- Closes the magnetic path across the top or bottom of a three-phase reactor's core. 1,200 a year.
- Datum: middle of the yoke; x along it, y through its depth.
- Three legs butt against one long face at x = -100, 0 and 100. Each is 50 mm wide in x and 80 mm deep in y.
- Each leg brings 3.9 mWb peak at 50 Hz, and 1.5 times that for a minute. The three fluxes sum to zero.
- Three M8 bolts in insulating sleeves of 10 mm outside diameter run along y at the leg centres, each pulling 5 kN.
- Plates 46 mm wide press on front and rear at each bolt.
- Surroundings: 40 °C air, varnished with the whole unit.
- No tooling that this volume can't repay.

The flux must run in the plane of the sheets, so they stand square to y: 0.5 mm electrical steel, stacked 80 deep to match the legs.

The outline is one rectangle, 250 x 44. Its length ends flush with the outer legs (100 + 25 each way). A rectangle is sheared from strip and needs only a hole punch; an E-shaped sheet would need its own die. The stack is bonded, so it is handled as one block.

Between legs, 44 x 80 mm, about 97 % of it steel and the rest coating, carries 3.9 mWb at 1.14 T. At 150 % that is 1.71 T, past the knee, which I accept for a minute.

The holes are 10.2 mm for the 10 mm sleeves and sit at mid-height. The middle one leaves 33.8 mm of the height for 0.87 of a leg's flux: about 1.29 T, or 1.94 T at 150 %, over the short length of the hole. At the outer holes only about half a leg's flux passes.

The part in build123d (millimetres):

```python
"""Yoke. Sheets lie square to y. It is earthed once: its front sheet is bare under the middle tie plate."""

from build123d import *

PITCH = 100                 # leg to leg
LEG_W = 50
STACK = 80
YOKE_H = 44
YOKE_L = 2 * PITCH + LEG_W
LEGS = (-PITCH, 0, PITCH)
YOKE_HOLE = 10.2

with BuildPart() as yoke:
    with BuildSketch(Plane.XZ):
        Rectangle(YOKE_L, YOKE_H)
        with GridLocations(PITCH, 0, len(LEGS), 1):
            Circle(YOKE_HOLE / 2, mode=Mode.SUBTRACT)
    extrude(amount=STACK / 2, both=True)

result = yoke.part
```
